This piece hangs from the tip of a palletizing arm, stays level, and carries the tool's gearbox and motor. Sizes run from the pivot axis and the arm's middle plane.

- Arm tip: 96 mm across, 88 wide, turning between 20° up and 120° down.
- Pivots: two 45 mm journals with 72 × 5 flanges, outer faces 104 to either side. The near one takes four M5 on a 58 circle; the far one must float.
- Tool axis: vertical, 220 out.
- Gearbox: face 166 down, spigot 160, twelve M8 on 175. Two M10 grease ports above it, 132 apart, before and behind the motor.
- Motor: 110 square, 114 at its lid, face 112 down, spigot 95, four M8 on 130.
- Levelling pin: 30 mm, 20 deep, M12 behind it; 237 out, 192 up, face 105 to the near side. It pushes or pulls 6 kN.
- Harness bracket: far side, two M6 40 apart.
- Zero tab of the tool's axis: face 101 to the near side, two M4 18 apart, 155 down.

The tool carries 110 kg. Every kilogram here loads the arm. Dusty, hosed. 400 a year.

Weight at the arm's tip decides the material: A356 aluminium, heat-treated to T6. At 400 a year a sand casting suits a fork with pads at odd places, and only the seats are milled. Straight walls would tear the sand, so the bosses have 1.5° of draft, and the cheeks' edges and the dish's wall 2°. The web between the cheeks has 1.5° the other way, because a core makes the room round it. It is thinnest on the middle plane, 19 mm at its floor and 16 mm at its end near the arm's tip, and its floor falls 1.7 mm from each cheek to there. The top of the gearbox's ring and the sides of the pads for motor, bracket and zero tab are still drawn straight, and need draft before the pattern is made.

Two cheeks stand 128 mm apart, so the 110 mm motor sits between them with 9 mm on each side, or 7 mm where its lid passes the near one. Their pivot bosses run further in, to 48 mm from the middle plane, and leave 4 mm beside the arm's tip. The cheeks are 37 mm thick. Only the near one rises to the levelling pin, since only that side takes the link's 6 kN. Its middle is dished to 25 mm, and the full thickness stays as a rim.

Gearbox and motor spigots are bored on one axis from below and above, and the two bores meet.

Each journal flange lies in a 76 mm pocket. The near pocket is 5 mm deep and has the M5 threads. The far one is 5.5 mm deep, so that flange has room to float and the cheeks aren't pulled together.

An 8 mm hole drains the floor between the cheeks. Behind the gearbox's ring this floor lies 120 mm down, and without the hole water would run off only over the ring, at 116. That would leave a puddle 4 mm deep, about 18 ml, beside a grease plug. The hole is drilled from below, 112 out on the middle plane, where the floor is lowest, and stays 4 mm clear of the ring.

The model, in build123d:

```python
"""Wrist housing. The origin is on the pivot axis in the arm's middle plane: -x is out, y up and z to the near side."""

import math
from dataclasses import dataclass
from functools import cache
from build123d import *

PY = (0, 1, 0)
MY = (0, -1, 0)
PZ = (0, 0, 1)
MZ = (0, 0, -1)
BOTH = (1, -1)
PITCH = {3: 0.5, 4: 0.7, 5: 0.8, 6: 1, 8: 1.25, 10: 1.5, 12: 1.75, 16: 2, 20: 2.5}  # ISO 261, coarse
CLEAR = {3: 3.4, 4: 4.5, 5: 5.5, 6: 6.6, 8: 9, 10: 11, 12: 13.5, 16: 17.5, 20: 22}  # ISO 273, medium
LEAD_IN = 0.6  # chamfer of bores, spigots and shaft ends
CAST_EDGE = 1
N7 = 0.025
NOTCH = (8, 3)  # width and depth of a zero mark; this piece has none, only the threads for the zero tab


def polar(r, angle, centre=(0, 0)):
    return centre[0] + r * math.cos(math.radians(angle)), centre[1] + r * math.sin(math.radians(angle))


def bolt_circle(d, count, start=0, centre=(0, 0)):
    return [polar(d / 2, start + 360 * k / count, centre) for k in range(count)]


def corners(x, y, centre=(0, 0)):
    return [(centre[0] + a * x, centre[1] + b * y) for a in BOTH for b in BOTH]


def at_y(y, points):
    return [(a, y, b) for a, b in points]


def at_z(z, points):
    return [(a, b, z) for a, b in points]


@dataclass
class Holes:
    """Like holes in one face: their mouths, the face's normal, and drill, tap or ream."""
    at: list
    out: tuple
    d: float
    depth: float
    kind: str = "drill"
    through: bool = False
    sink: tuple = ()  # counterbore: diameter, depth
    cone: float = 0  # countersink, 90 degrees
    broken: float = 0  # chamfer on the counterbore's mouth


@dataclass
class Seat:
    """A machined face, round or a square turned by an angle, and its stepped bore: (diameter, depth)."""
    at: tuple
    out: tuple
    face: float
    steps: tuple = ()
    square: float = None


@dataclass
class Motor:
    """A servo motor with a square flange."""
    size: float
    length: float
    spigot: float
    pcd: float
    screw: int
    shaft: float
    shaft_length: float
    key: tuple  # DIN 6885: width, height, length
    bearing: tuple
    small_screw: int


FRONT_LEVER = polar(305, 141)
TOOL_OUT = -220
WRIST_MOTOR = Motor(110, 155, 95, 130, 8, 19, 35, (6, 6, 20), (20, 42, 12), 4)
EYE_BEARING = (30, 62, 25)
WRIST_SEAL = (45, 62, 8)
CLAMP_SPAN = 40
PIN_SEAT = (EYE_BEARING[0], 20)  # socket of a link pin
SYNC_SCREWS = 18


def pin_thread(at, out, wall):
    """The tapped hole under a link pin's socket."""
    return Holes([tuple(Vector(at) - Vector(out) * PIN_SEAT[1])], out, 12, wall - PIN_SEAT[1], "tap", True)


EYE_HALF = 20
EYE_GAP = 5
EYE_STEPS = ((EYE_BEARING[1] - N7, EYE_HALF + EYE_BEARING[2] / 2), (54, 2 * EYE_HALF))
CIRCLIP_GROOVE = (65, 2.15)  # DIN 472, 62 x 2
TIP_HUB = (48, 44)
WRIST_IN, WRIST_OUT = 64, 104
WRIST_FLANGE, WRIST_FLANGE_SCREWS = (72, 5), bolt_circle(58, 4, 45)
PLATE_FRONT_FACE = 155
WRIST_LOW = [(-296, -142, 7), (-98, -142, 30), (30, -38, 0), (-22, 42, 0)]
WRIST_NEAR_CHEEK = [*WRIST_LOW, (-80, 8, 50), (-128, 28, 50), (-194, 200, 0), (-278, 185, 0), (-256, 30, 300), (-256, -90, 60)]
WRIST_FAR_CHEEK = [*WRIST_LOW, (-100, -20, 80), (-250, -70, 60)]
WRIST_PANEL = [(-246, 128, 18), (-202, 128, 18), (-152, -8, 50), (-58, -8, 8), (-34, -56, 8), (-104, -118, 20), (-252, -118, 12), (-226, -50, 80)]
WRIST_HORN_FACE = PLATE_FRONT_FACE - 2 * (EYE_GAP + EYE_HALF)
WRIST_PAD, WRIST_UNDER, WRIST_RING_R = -112, -166, 100
TOOL_REDUCER_PILOT = 160
TOOL_CASE_BOLTS = (175, 12, 15)
WRIST_CLAMP = (-120, -75)
WRIST_PARTING = (WRIST_IN + WRIST_OUT - 3) / 2  # each cheek and its bosses are widest here
WRIST_SEATS = [*(Seat((0, 0, s * WRIST_OUT), (0, 0, s), 96, ((WRIST_FLANGE[0] + 4, WRIST_FLANGE[1] + play), (WRIST_SEAL[0], WRIST_OUT - TIP_HUB[1] - 4)))
                 for s, play in ((1, 0), (-1, 0.5))),
               Seat((*FRONT_LEVER, WRIST_HORN_FACE), PZ, 88, (PIN_SEAT,)),
               Seat((TOOL_OUT, WRIST_UNDER, 0), MY, 2 * WRIST_RING_R, ((TOOL_REDUCER_PILOT, 24),)),
               Seat((TOOL_OUT, WRIST_PAD, 0), PY, WRIST_MOTOR.size + 2, ((WRIST_MOTOR.spigot, 30),), 0)]
WRIST_HOLES = {
    "horn": pin_thread((*FRONT_LEVER, WRIST_HORN_FACE), PZ, WRIST_HORN_FACE - WRIST_IN),
    "journal": Holes(at_z(WRIST_OUT - WRIST_FLANGE[1], WRIST_FLANGE_SCREWS), PZ, 5, 13, "tap"),
    "reducer": Holes(at_y(WRIST_UNDER, bolt_circle(*TOOL_CASE_BOLTS, (TOOL_OUT, 0))), MY, 8, 19, "tap"),
    "motor": Holes(at_y(WRIST_PAD, bolt_circle(WRIST_MOTOR.pcd, 4, 45, (TOOL_OUT, 0))), PY, 8, 17, "tap"),
    "grease": Holes(at_y(WRIST_PAD - 4, bolt_circle(132, 2, 0, (TOOL_OUT, 0))), PY, 10, 26, "tap", True, (16, 2)),  # in and out
    "drain": Holes(at_y(-140, [(-112, 0)]), MY, 8, 22, through=True),  # of the floor between the cheeks, behind the reducer's ring
    "clamp": Holes(at_z(-WRIST_OUT - 4, bolt_circle(CLAMP_SPAN, 2, 90, WRIST_CLAMP)), MZ, 6, 14, "tap"),
    "tooling": Holes(at_z(WRIST_OUT - 15, [(-222, 106), (-212, -24), (-166, -24)]), PZ, CLEAR[5], WRIST_OUT - 15 - WRIST_IN, through=True),  # fixture holes
    "tab": Holes(at_z(WRIST_RING_R + 1, bolt_circle(SYNC_SCREWS, 2, 0, (TOOL_OUT, -155))), PZ, 4, 8, "tap")}


def outline(points, plane=Plane.XY):
    """A sketch through corners (x, y) or (x, y, radius)."""
    with BuildSketch(plane) as sketch:
        with BuildLine():
            path = []
            for k, p in enumerate(points):
                before, here, after = (Vector(q[:2]) for q in (points[k - 1], p, points[(k + 1) % len(points)]))
                if len(p) < 3 or not p[2]:
                    path.append((here, here))
                    continue
                a, b = (before - here).normalized(), (after - here).normalized()
                half = math.acos(a.dot(b)) / 2
                reach = p[2] / math.tan(half)
                ThreePointArc(here + a * reach, here + (a + b).normalized() * (p[2] / math.sin(half) - p[2]), here + b * reach)
                path.append((here + a * reach, here + b * reach))
            for (_, start), (end, _) in zip(path, path[1:] + path[:1]):
                if (end - start).length > 1e-6:
                    Line(start, end)
        make_face()
    return sketch.sketch


def slab(points, z0, z1, edge=0, plane=Plane.XY):
    """An outline from z0 to z1, with the edges of both faces rounded."""
    with BuildPart() as part:
        extrude(outline(points, plane.offset(z0)), z1 - z0, dir=plane.z_dir)
        if edge:
            fillet([e for f in part.faces().filter_by(plane) for e in f.edges()], edge)
    return part.part


def bevelled(points, z0, z1, width=CAST_EDGE, plane=Plane.XY):
    """An outline from z0 to z1, with the edges of both faces chamfered."""
    with BuildPart() as part:
        add(slab(points, z0, z1, plane=plane))
        chamfer([e for f in part.faces().filter_by(plane) for e in f.edges()], width)
    return part.part


def drafted(points, half, edge=0, mid=0, angle=2):
    """An outline drawn to both sides of a parting plane. It narrows away from the plane, or widens if the angle is negative."""
    with BuildPart() as part:
        extrude(outline(points, Plane.XY.offset(mid)), half, dir=PZ)
        draft([f for f in part.faces() if abs(f.normal_at().Z) < 0.5], Plane.XY.offset(mid), angle)
        if edge:
            fillet(part.faces().sort_by(Axis.Z)[-1].edges(), edge)
        mirror(about=Plane.XY.offset(mid))
    return part.part


def facing(at, out=PZ, x=None):
    return Plane(origin=at, x_dir=x, z_dir=out).location


def round_body(points, at=(0, 0, 0), out=PZ):
    """A profile (r, z) revolved about an axis."""
    with BuildPart() as part:
        revolve(outline(points, Plane.XZ), Axis.Z)
    return part.part.moved(facing(at, out))


def boss(centre, r, z0, z1, mid, edge=3):
    """A cast boss along z, widest at the parting plane."""
    slope = math.tan(math.radians(1.5))
    return round_body([(0, z0), (r - (mid - z0) * slope, z0, edge), (r, mid), (r - (z1 - mid) * slope, z1, edge), (0, z1)], (*centre[:2], 0))


def block(x, y, z, edge=0):
    """A box between pairs of coordinates, with its edges rounded."""
    with BuildPart() as part:
        with Locations((sum(x) / 2, sum(y) / 2, sum(z) / 2)):
            Box(abs(x[1] - x[0]), abs(y[1] - y[0]), abs(z[1] - z[0]))
        if edge:
            fillet(part.edges(), edge)
    return part.part


def rod(d, z0, z1, at=(0, 0, 0), out=PZ):
    return Solid.make_cylinder(d / 2, z1 - z0, Plane(origin=Vector(at) + Vector(out) * z0, z_dir=out))


def cut(*tools):
    add(list(tools), mode=Mode.SUBTRACT)


def tap_drill(d):
    return round(d - PITCH[d] + 0.01, 1)


def drill(*sets):
    """Cuts sets of holes. The drill of a blind thread runs three pitches further."""
    for h in sets:
        r = h.d / 2
        mouth = [(h.sink[0] / 2, 0.5), (h.sink[0] / 2, -h.sink[1]), (r, -h.sink[1])] if h.sink else [(h.cone / 2, 0), (r, r - h.cone / 2)] if h.cone else [(r, 0)]
        if h.broken:
            mouth[:1] = [(h.sink[0] / 2 + h.broken, 0), (h.sink[0] / 2, -h.broken)]
        floor = [(r, -h.depth)]
        if h.kind == "tap" and not h.through:
            floor += [(tap_drill(h.d) / 2, -h.depth), (tap_drill(h.d) / 2, -h.depth - 3 * PITCH[h.d])]
        tool = round_body([(0, mouth[0][1]), *mouth, *floor, (0, floor[-1][1])])
        cut(*(tool.moved(facing(p, h.out)) for p in h.at))


def bore(*seats):
    """Cuts stepped bores, each with its lead-in."""
    for seat in (s for s in seats if s.steps):
        r = seat.steps[0][0] / 2
        points, above = [(0, 0), (r + LEAD_IN, 0)], LEAD_IN
        for d, depth in seat.steps:
            points += [(d / 2, -above), (d / 2, -depth)]
            above = depth
        cut(round_body([*points, (0, -above)], seat.at, seat.out))


def notch(n):
    """Cuts a zero mark."""
    with BuildPart() as cutter:
        with BuildSketch(Plane(n.at, n.along, n.out).offset(-NOTCH[1])):
            SlotOverall(n.length, NOTCH[0])
        extrude(amount=2 * NOTCH[1])
    cut(cutter.part)


@cache
def wrist_casting():
    axis, pad = (TOOL_OUT, 0, 0), WRIST_MOTOR.size / 2 + 1
    with BuildPart() as part:
        add(drafted(WRIST_NEAR_CHEEK, WRIST_PARTING - WRIST_IN, 6, WRIST_PARTING))
        cut(drafted(WRIST_PANEL, 15, 7, WRIST_OUT))
        chamfer(part.faces().sort_by(Axis.Z)[-1].inner_wires()[0].edges(), CAST_EDGE)
        add(drafted(WRIST_FAR_CHEEK, WRIST_PARTING - WRIST_IN, 6, -WRIST_PARTING))
        # The web's draft is that of the core round it: thinnest on the middle plane, where its floor is lowest
        add(drafted([(TOOL_OUT, -139), (-99, -139, 30), (-28, -82, 4), (-38, -70, 4), (-104, -120, 20), (TOOL_OUT, -120)], WRIST_IN + 8, angle=-1.5))
        add(round_body([(0, WRIST_UNDER), (WRIST_RING_R, WRIST_UNDER, 2), (WRIST_RING_R, -136, 6), (80, WRIST_PAD - 4, 10), (0, WRIST_PAD - 4)], axis, PY))
        add(bevelled([(x, z, 10) for x, z in (corners(pad, pad, (TOOL_OUT, 0))[k] for k in (0, 1, 3, 2))], -WRIST_PAD, 130, plane=Plane.XZ))
        for side in BOTH:
            add(boss((0, 0), 49, *sorted((side * (TIP_HUB[1] + 4), side * WRIST_OUT)), side * WRIST_PARTING))
        add(boss(FRONT_LEVER, 45, WRIST_IN, WRIST_HORN_FACE, WRIST_PARTING))
        add(block((TOOL_OUT - 17, TOOL_OUT + 17), (WRIST_UNDER + 2, -138), (90, WRIST_RING_R + 1), CAST_EDGE))
        add(block((WRIST_CLAMP[0] - 16, WRIST_CLAMP[0] + 16), (WRIST_CLAMP[1] - 30, WRIST_CLAMP[1] + 30), (-WRIST_OUT - 4, -90), 3))
    return part.part


casting = wrist_casting()
seats = WRIST_SEATS
holes = WRIST_HOLES
mark = None

with BuildPart() as part:
    add(casting)
    bore(*seats)
    drill(*holes.values())
    if mark:
        notch(mark)
    for seat in (s for s in seats if s.steps == EYE_STEPS):
        edge = EYE_BEARING[2] - EYE_STEPS[0][1]
        cut(rod(CIRCLIP_GROOVE[0], edge, edge + CIRCLIP_GROOVE[1], seat.at, seat.out))

result = part.part
```
